The gears in a small servo turn on two fixed steel pins of 2 mm. The upper end of each pin needs a support in the aluminium top case, which is lowered over both pins by hand. Datum: the gear's upper face, z up.

- The gear rubs here when it lifts, and needs 0.2 mm of end play.
- Side load at stall: up to 180 N from the pin.
- The case offers a boss 6 mm across, and its outer surface is 3.3 mm above the datum.
- The pin's end reaches up to 2.4 mm above the datum.
- Greased, no water.
- Two to a servo, 6,000 a year.

A steel gear rubbing on aluminium would wear it, so the support is a brass bush with its end as the thrust face. C360 turns cleanly, and the bush is turned and reamed in one chucking, so face and bore are square to each other.

It is 1.9 mm long. With 0.3 mm taken by the lead-in, 1.6 mm of bore carries the pin: 180 / (2 x 1.6) = 56 MPa, which brass takes at rest. The outside is 4.04 mm for a press fit in a 4 mm seat, which leaves 1 mm of aluminium round it in the boss.

The bore is reamed to 2.03 mm because pressing closes it slightly, and the case must still go on by hand. The 0.3 mm chamfer at its mouth finds the pin. A 0.15 mm chamfer at the other end starts the bush in its seat.

CAD program (FreeCAD, mm):

```python
"""Pin bush. Its thrust face is at z = 0, which is 0.2 mm above the brief's datum, the gear's upper face."""

import FreeCAD as App
import Part
from FreeCAD import Vector

LEAD_IN = 0.3
GEAR_BORE_D = 2.03
BUSH_D = 4
BUSH_L = 1.9
BUSH_PRESS = 0.04
BUSH_BREAK = 0.15


def lead_in(shape, d, size=LEAD_IN):
    """Chamfers the mouth of a hole that runs up from z = 0."""
    return shape.cut(Part.makeCone(d / 2 + size, d / 2, size))


bush = Part.makeCylinder((BUSH_D + BUSH_PRESS) / 2, BUSH_L)
top_edges = [e for e in bush.Edges if e.CenterOfMass.z > BUSH_L - 0.01]
bush = bush.makeChamfer(BUSH_BREAK, top_edges)
bush = bush.cut(Part.makeCylinder(GEAR_BORE_D / 2, BUSH_L))
bush = lead_in(bush, GEAR_BORE_D)

result = bush
Part.show(result)
```
